A gearbox has to take its drive from a plain motor shaft, without play, and let go of it again for service. Positions are from the motor's flange face.

- Motor shaft: 14 k6, ending at 30 mm.
- Clamp ring: 18.02 mm bore, 14 mm wide, from 9.5 to 23.5 mm, with one screw. A 3 mm pin through the ring, in its middle plane, reaches in to a radius of 7.5 mm and keeps the ring in place when loose.
- Bearing 6004 (20 mm bore), from 35 to 47 mm, fixed on this part both ways. A circlip on its motor side leaves 32 mm free round this part.
- Sun gear: its shank is 6.03 mm across and 18 mm long. The gear's back face lies at 50 mm.
- Torque: 6.9 N m peak at 800 rpm, in grease at the gear end.
- 3,000 a year.

One end must flex and the other must hold a bearing and a press fit, so I use quenched and tempered 42CrMo4. It is turned from bar, with the bearing journal ground.

The motor end is a sleeve of 14.02 mm bore and 18 mm outside, so its wall is only 2 mm. A 1 mm slit cuts both sides for 19 mm and ends 3.5 mm beyond the clamp ring, which lets the two halves close evenly on the shaft. The bore is 1.5 mm deeper than the motor shaft reaches.

A step to 21 mm stops the ring. The ring's pin stands in a 3.3 mm hole, loose enough not to hinder the clamping. A 26 mm collar and a circlip groove hold the bearing on its 20.01 mm journal. From the far end a 6 mm bore takes the sun's shank, 0.03 mm tight over 18 mm.

The part in CadQuery (millimetres):

```python
"""Input shaft. Its slit sleeve grips the motor's shaft.

Names ending in _X are positions from the motor's flange face. The part's own z = 0 is the sleeve's open end,
8 mm from that face, and z runs toward the sun gear.
"""

import cadquery as cq

BEARING_FIT = 0.01  # on diameter: the m5 journal is this much larger than the bearing's bore
LEAD = 0.5  # lead-in chamfer
EDGE = 0.3  # broken edge
B6004 = (20, 42, 12, 27)
CLIP20 = (1.2, 19, 1.3, 4, 2.6, 2, 3.6)
MOTOR_SHAFT_D = 14
ADAPTER_L = 39.5
CLAMP_X = 16.5
RING_X = ADAPTER_L
RING_SEAT = 10.5
INPUT_BEARING_X = 35
INPUT_X, INPUT_SLEEVE_D, INPUT_STEP_D, INPUT_COLLAR_D, INPUT_COLLAR_X = 8, 18, 21, 26, 29
INPUT_BORE_X, INPUT_SLIT_W, INPUT_SLIT_L = 31.5, 1, 19
CLAMP_W = 14
CLAMP_PIN_HOLE = 3.3  # in the sleeve
SUN_X = RING_X + RING_SEAT
SUN_SHANK_D = 6


def outline(origin, *corners):
    """A half section as (radius, z), from corners (diameter, station) or (diameter, station, chamfer)."""
    spots = [cq.Vector(c[0] / 2, c[1] - origin) for c in corners]
    points = []
    for k, (corner, spot) in enumerate(zip(corners, spots)):
        if len(corner) == 3:
            points += [spot + (other - spot).normalized() * corner[2] for other in (spots[k - 1], spots[(k + 1) % len(spots)])]
        else:
            points.append(spot)
    return [(p.x, p.y) for p in points]


def groove(diameter, floor, start, width):
    """The four corners of a groove, in the order in which an outline meets them."""
    return (diameter, start), (floor, start), (floor, start + width), (diameter, start + width)


INPUT_JOURNAL, INPUT_BORE = B6004[0] + BEARING_FIT, MOTOR_SHAFT_D + 0.02
INPUT_SHAFT_OUTLINE = outline(
    INPUT_X, (INPUT_BORE, INPUT_X, LEAD), (INPUT_SLEEVE_D, INPUT_X, LEAD), (INPUT_SLEEVE_D, CLAMP_X + CLAMP_W / 2), (INPUT_STEP_D, CLAMP_X + CLAMP_W / 2),
    (INPUT_STEP_D, INPUT_COLLAR_X), (INPUT_COLLAR_D, INPUT_COLLAR_X, EDGE), (INPUT_COLLAR_D, INPUT_BEARING_X, EDGE), (INPUT_JOURNAL, INPUT_BEARING_X),
    *groove(INPUT_JOURNAL, CLIP20[1], INPUT_BEARING_X + B6004[2], CLIP20[2]), (INPUT_JOURNAL, SUN_X, EDGE),
    (SUN_SHANK_D, SUN_X, EDGE), (SUN_SHANK_D, INPUT_BORE_X), (INPUT_BORE, INPUT_BORE_X))

shaft = cq.Workplane("XZ").polyline(INPUT_SHAFT_OUTLINE).close().revolve(360, (0, 0, 0), (0, 1, 0))

slit = cq.Workplane("XY").box(INPUT_SLIT_W, INPUT_COLLAR_D, INPUT_SLIT_L, centered=(True, True, False))
shaft = shaft.cut(slit)

# for the clamp ring's pin
pin_hole = cq.Workplane("YZ", origin=(0, 0, CLAMP_X - INPUT_X)).circle(CLAMP_PIN_HOLE / 2).extrude(-INPUT_SLEEVE_D)
shaft = shaft.cut(pin_hole)

result = shaft
```
